This piece closes the bottom of a trolley's hollow mast and holds the lower bearing of a steering shaft.

Requirements, measured from the steering axis and the piece's underside:
- The mast is 120 x 60 x 5 tube with 10 mm corners, long side fore and aft, centred 25 ahead of the axis. It is welded on above.
- Taper roller bearing 32005 (25 x 47 x 15) takes the rear wheels' upward thrust, about 0.8 kN. The shaft's shoulder under it lies 1 below the underside.
- The shaft is fitted from below; the part of it that passes right through this piece is 24 in diameter at most.
- A rubber lip seal on the shaft runs against the underside at about 55 diameter.
- It must be greasable from the right side without dismantling.
- Workshop floor, dust. 60 needed yearly.

The foot has to be a weldable end plate and a bearing housing in one, so it is laser-cut from 25 mm mild steel to the mast's own outline, 120 x 60 with 10 mm corners. The seat is bored only after welding, because the weld would pull it out of round.

From below, the seat is 14 deep with an N7 fit on the 47 mm cup. That puts the bearing's lower face 1 mm below the plate, where the shaft's shoulder is. Above it a 40 mm well, up to 22 from the underside, holds grease over the rollers and leaves a 3.5 mm ledge for the cup to push against. The last 3 mm has a 25 mm hole, just enough for the shaft's 24 mm collar.

An M6 hole for a nipple enters the well from the right, 18 up. Beside the seat 6.5 mm of steel remains, and the seal's lip runs on that flat.

The part in FreeCAD (millimetres):

```python
"""Mast foot, drawn upside down: the underside is z = 0, the mast lies toward -z, y points forward and the right side is -x."""

import FreeCAD as App
import Part
from FreeCAD import Vector

MAST_TUBE = (120, 60, 5, 10)
LEAD = 0.5
B32005 = (25, 47, 15)
FOOT_SEAT_D = B32005[1] - 0.024  # N7
MAST_Y = 25
FOOT_T = 25
FOOT_SEAT = 14
FOOT_WELL_D = 40
FOOT_WELL = 22
FOOT_BORE = 25
NIPPLE_THREAD, NIPPLE_Z = 6, (FOOT_SEAT + FOOT_WELL) / 2  # on the right side

foot = Part.makeBox(MAST_TUBE[1], MAST_TUBE[0], FOOT_T, Vector(-MAST_TUBE[1] / 2, MAST_Y - MAST_TUBE[0] / 2, -FOOT_T))
corners = [e for e in foot.Edges if abs(e.BoundBox.ZLength - FOOT_T) < 1e-3]
foot = foot.makeFillet(MAST_TUBE[3], corners)

foot = foot.cut(Part.makeCylinder(FOOT_BORE / 2, FOOT_T, Vector(0, 0, -FOOT_T)))
foot = foot.cut(Part.makeCylinder(FOOT_SEAT_D / 2, FOOT_SEAT, Vector(0, 0, -FOOT_SEAT)))  # N7 seat of the 32005 cup
foot = foot.cut(Part.makeCylinder(FOOT_WELL_D / 2, FOOT_WELL, Vector(0, 0, -FOOT_WELL)))  # holds the grease above the rollers
foot = foot.cut(Part.makeCone(FOOT_SEAT_D / 2, FOOT_SEAT_D / 2 + LEAD, LEAD, Vector(0, 0, -LEAD)))
foot = foot.cut(Part.makeCylinder(NIPPLE_THREAD / 2, MAST_TUBE[1], Vector(0, 0, -NIPPLE_Z), Vector(-1, 0, 0)))

result = foot.removeSplitter()
Part.show(result)
```
